- Front housing of a sealed wall sensor, 30,000 a year; no screws may show. Water at 0.1 bar, -20 to 60 °C, 100 N push on the front.
- Datum: unit's centre on the wall; X right, Y up, Z outwards, mm. Depth limit Z 30.
- Base: rim at Z 6.5, barrel outline 65 x 88. Gasket 2.4 high on a groove floor at Z 3.7; groove 2 wide, centred 2 inside the edge and 3.3 round each case screw. An inner lip, 1 to 2.2 inside the groove's centre line, rises to Z 13, but only to 6 behind the gland, 11.5 behind the vent and 9 round the upper case screws.
- Case screws 2.5, at X ±23.5, Y ±36.2, entering 8.2.
- Board: front face Z 20.3; 2 mm screws at X ±23, Y -19 and 26, reaching 4.8 further. The cells dip into two slots in it, 14 x 50, at X ±9.6, Y 8.85.
- Bays for two cells, 18.5 x 50.5 upright: X ±9.6, Y 9.5, Z 12.75. One cell is fitted, at X 9.6.
- Underside: M8 gland at X -8, Z 13.5, washer 11, locknut 12 across flats; vent membrane 7 across at X 8, Z 15.5.
- Behind the vent, a soft cup's rim meets a plane through Y -40.4, Z 15.5, leaning 5° inwards towards the front.

Everything fastens from behind or below, so the front can be one smooth shell. It is injection moulded in UV-stable PC-ABS, 2.1 mm thick at the front and 2.5 mm at the seam, where the wall must also carry the tongue.

The tongue is 1 mm wide and 1.1 mm long. It leaves the gasket 1.7 of 2.4 mm, a 29% squeeze. The room inside bends round the case screws, so their blind bosses stay outside the seal.

Gland and vent share the underside, and one slide forms both holes with their flat seats. Two ribs, 12.4 mm apart at their mouths, catch the locknut by its flats. The vent's wall is thickened into the 5° ramp that the cup closes on.

Four posts hold the board. Two hollowed ribs seat the cells, and raised plus and minus signs show their direction. Draft is 1.5° outside, 1° inside and 0.6° on ribs.

The part in FreeCAD (millimetres):

```python
"""Cover."""

from math import radians, sqrt, tan
import FreeCAD as App
import Part
from FreeCAD import Vector

WIDTH, HEIGHT, DEPTH = 65, 88, 27
SIDE_R, END_R, CORNER_R, EDGE_R = 210, 160, 15, 9.5
RIM = 6.5  # height of the seam between base and cover
WALL = 2.5
ROOF = 2.1
ROOF_Z = DEPTH - ROOF
DRAFT, INNER_DRAFT, RIB_DRAFT = 1.5, 1, 0.6
RIB = 1.1
SEAL_INSET, SEAL_ROUND_SCREW, SEAL_BEND = 2, 3.3, 2.5
CORD_H = 2.4
SQUEEZE = 0.7
GROOVE_DEPTH = 2.8
TONGUE_W = 1
SCREW_X = 23.5
SCREW_Y = 36.2
PILOT_D = 2.1
PILOT_DEPTH = 15.5
SCREWS = [(i * SCREW_X, j * SCREW_Y) for i in (-1, 1) for j in (-1, 1)]
GLAND_X, GLAND_SEAT = -8, 43.1
GLAND_Z, GLAND_WALL = 13.5, 2.5
GLAND_D = 8
GLAND_HOLE = 8.2
WASHER_D = 11
LOCKNUT_T = 3.5
TRAP_W = 12.4
CELL_D = 18.5
CELL_L = 50.5
POLE_H = 1.3
BAY_X, BAY_Y, BAY_Z = 9.6, 9.5, 12.75
CRADLE_PITCH = 34
CRADLE_W = 40
SIGN_L, SIGN_W, SIGN_H, SIGN_Y = 6, 1, 0.3, 11  # plus and minus, raised under each bay
BOARD_Z = 20.3
POST_D = 4.4
POST_HOLE = 1.6
POST_HOLE_DEPTH = 5.3
POSTS = [(i * 23, y) for i in (-1, 1) for y in (-19, 26)]
BAY_SLOT_W, BAY_SLOT_L, BAY_SLOT_Y = 14, 50, BAY_Y - POLE_H / 2  # the board's slots, which the cells dip into; their ends stop a cell that is knocked
VENT_X, VENT_Z, VENT_SEAT, VENT_WALL, VENT_HOLE = -GLAND_X, 15.5, 41.8, 1.4, 3.5
WELL_D = 7.4
RAMP_ANGLE = 5
RAMP_W = 9.4
RAMP_LOW = 12


def meet(a, from_a, b, from_b):
    """The point at those distances from a and b, on the left of the way from a to b."""
    a, b = Vector(*a), Vector(*b)
    gap = (b - a).Length
    way = (b - a) / gap
    along = (gap**2 + from_a**2 - from_b**2) / (2 * gap)
    point = a + way * along + Vector(-way.y, way.x, 0) * sqrt(from_a**2 - along**2)
    return point.x, point.y


def barrel(corner, inset, z):
    """A closed line of tangent arcs at height z, from the arcs (x, y, radius) of one corner; hollow arcs have a negative radius."""
    half = [(WIDTH / 2 - SIDE_R, 0, SIDE_R), *corner, (0, HEIGHT / 2 - END_R, END_R)]
    half += [(-x, y, r) for x, y, r in reversed(corner)]
    arcs = [(Vector(i * x, i * y, z), r - inset) for i in (1, -1) for x, y, r in half]
    joints = [(b * r - a * s) / (r - s) for (a, r), (b, s) in zip(arcs, arcs[1:] + arcs[:1])]
    edges = []
    for i, (centre, radius) in enumerate(arcs):
        start, end = joints[i - 1], joints[i]
        middle = centre + ((start + end) / 2 - centre).normalize() * abs(radius)
        edges.append(Part.Arc(start, middle, end).toShape())
    return Part.Wire(edges)


CORNER = meet((WIDTH / 2 - SIDE_R, 0), SIDE_R - CORNER_R, (0, HEIGHT / 2 - END_R), END_R - CORNER_R)


def outline(inset=0, z=RIM):
    """The case's barrel outline at the seam."""
    return barrel([(*CORNER, CORNER_R)], inset, z)


def seal_line(inward=0, z=RIM):
    """The gasket's centre line, or a parallel to it that lies so much further in."""
    screw = (SCREW_X, SCREW_Y)
    from_corner = CORNER_R - SEAL_INSET - SEAL_BEND
    from_screw = SEAL_ROUND_SCREW + SEAL_BEND
    corner = [
        (*CORNER, CORNER_R),
        (*meet(screw, from_screw, CORNER, from_corner), SEAL_BEND + SEAL_INSET),
        (*screw, SEAL_INSET - SEAL_ROUND_SCREW),
        (*meet(CORNER, from_corner, screw, from_screw), SEAL_BEND + SEAL_INSET),
        (*CORNER, CORNER_R),
    ]
    return barrel(corner, SEAL_INSET + inward, z)


def drafted(plan, inset, start, end, angle):
    """The prism of plan(inset) from one height to another, narrowing by the draft angle."""
    wires = [plan(inset + abs(z - start) * tan(radians(angle)), z) for z in (start, end)]
    return Part.makeLoft(wires, True, True)


def pillow(inset=0):
    """The cover's solid form, or the form that lies so far inside it."""
    body = drafted(outline, inset, RIM, DEPTH - inset, DRAFT)
    top = max(body.Faces, key=lambda face: face.CenterOfMass.z)
    return body.makeFillet(EDGE_R - inset, top.Edges)


def rectangle(x, y, z, width, length):
    """A level rectangle centred on the point."""
    corners = [(-1, -1), (1, -1), (1, 1), (-1, 1), (-1, -1)]
    return Part.makePolygon([Vector(x + i * width / 2, y + j * length / 2, z) for i, j in corners])


def rib(x, y, width, length, start, end):
    """An upright rib that widens by its draft from one height to another."""
    growth = 2 * (end - start) * tan(radians(RIB_DRAFT))
    return Part.makeLoft(
        [
            rectangle(x, y, start, width, length),
            rectangle(x, y, end, width + growth, length + growth),
        ],
        True,
        True,
    )


def saddles(tip, root, play):
    """Two ribs across both bays, from the height of their tips to that of their roots, hollowed for the cells."""
    cells = [
        Part.makeCylinder(CELL_D / 2 + play, CELL_L, Vector(x, BAY_Y - CELL_L / 2, BAY_Z), Vector(0, 1, 0))
        for x in (-BAY_X, BAY_X)
    ]
    return [
        rib(0, BAY_Y + i * CRADLE_PITCH / 2, CRADLE_W, RIB, tip, root).cut(cells[0]).cut(cells[1])
        for i in (-1, 1)
    ]


def ramp_y(z):
    return VENT_WALL - VENT_SEAT + (z - VENT_Z) * tan(radians(RAMP_ANGLE))


def nut_seat_y(z):
    return GLAND_WALL - GLAND_SEAT + (z - GLAND_Z - GLAND_D / 2) * tan(radians(RIB_DRAFT))


def end_wall(x, width, low, face_y):
    """A block on the inside of the lower end wall, with its sloping face at face_y(z)."""
    points = [(-HEIGHT / 2, low), (face_y(low), low), (face_y(DEPTH), DEPTH), (-HEIGHT / 2, DEPTH)]
    profile = Part.makePolygon([Vector(x - width / 2, y, z) for y, z in points + points[:1]])
    return Part.Face(profile).extrude(Vector(width, 0, 0))


room = drafted(seal_line, WALL - SEAL_INSET, RIM, DEPTH, INNER_DRAFT).common(pillow(ROOF))
room = room.cut(end_wall(GLAND_X, TRAP_W + RIB, RIM, nut_seat_y))  # flat seat for the locknut
# the locknut's ribs; a base that is turned end for end stops on them with its lip
for side in (-1, 1):
    room = room.cut(
        rib(
            GLAND_X + side * (TRAP_W + RIB) / 2,
            GLAND_WALL + LOCKNUT_T - GLAND_SEAT - (LOCKNUT_T + WALL) / 2,
            RIB,
            LOCKNUT_T + WALL,
            RIM,
            DEPTH,
        )
    )
room = room.cut(end_wall(VENT_X, RAMP_W, RAMP_LOW, ramp_y))  # ramp for the sensor collar

cover = pillow().cut(room)

# tongue
tongue_h = GROOVE_DEPTH - CORD_H + SQUEEZE
outer, inner = [
    Part.Face(seal_line(inward)).extrude(Vector(0, 0, -tongue_h))
    for inward in (-TONGUE_W / 2, TONGUE_W / 2)
]
cover = cover.fuse(outer.cut(inner))

# board posts, and a rib that backs the board where a reversed cell lands
post_h = ROOF_Z - BOARD_Z + 0.2
for x, y in POSTS:
    cover = cover.fuse(
        Part.makeCone(
            POST_D / 2,
            POST_D / 2 + post_h * tan(radians(RIB_DRAFT)),
            post_h,
            Vector(x, y, BOARD_Z),
        )
    )
cover = cover.fuse(
    rib(0, BAY_SLOT_Y + BAY_SLOT_L / 2 + RIB / 2, 2 * BAY_X + BAY_SLOT_W, RIB, BOARD_Z, ROOF_Z + 0.2)
)
for saddle in saddles(BOARD_Z, ROOF_Z + 0.2, 0.02):
    cover = cover.fuse(saddle)

# polarity signs
bars = [
    Part.makeBox(
        SIGN_L, SIGN_W, SIGN_H, Vector(x - SIGN_L / 2, BAY_Y + y - SIGN_W / 2, ROOF_Z - SIGN_H)
    )
    for x in (-BAY_X, BAY_X)
    for y in (-SIGN_Y, SIGN_Y)
]
uprights = [
    Part.makeBox(
        SIGN_W, SIGN_L, SIGN_H, Vector(x - SIGN_W / 2, BAY_Y + SIGN_Y - SIGN_L / 2, ROOF_Z - SIGN_H)
    )
    for x in (-BAY_X, BAY_X)
]
cover = cover.multiFuse(bars + uprights)

for x, y in POSTS:
    cover = cover.cut(Part.makeCylinder(POST_HOLE / 2, POST_HOLE_DEPTH, Vector(x, y, BOARD_Z)))
for x, y in SCREWS:
    cover = cover.cut(
        Part.makeCone(
            PILOT_D / 2,
            PILOT_D / 2 - PILOT_DEPTH * tan(radians(RIB_DRAFT)),
            PILOT_DEPTH,
            Vector(x, y, RIM),
        )
    )

# the holes for gland and vent, with the flat seats for washer and membrane
outward = Vector(0, -1, 0)
for origin, seat, hole in (
    (Vector(GLAND_X, -GLAND_SEAT, GLAND_Z), WASHER_D + 0.4, GLAND_HOLE),
    (Vector(VENT_X, -VENT_SEAT, VENT_Z), WELL_D, VENT_HOLE),
):
    reach = GLAND_WALL + 0.5
    cover = cover.cut(Part.makeCylinder(seat / 2, WALL, origin, outward))
    cover = cover.cut(Part.makeCylinder(hole / 2, 2 * reach, origin - outward * reach, outward))

result = cover.removeSplitter()
Part.show(result)
```
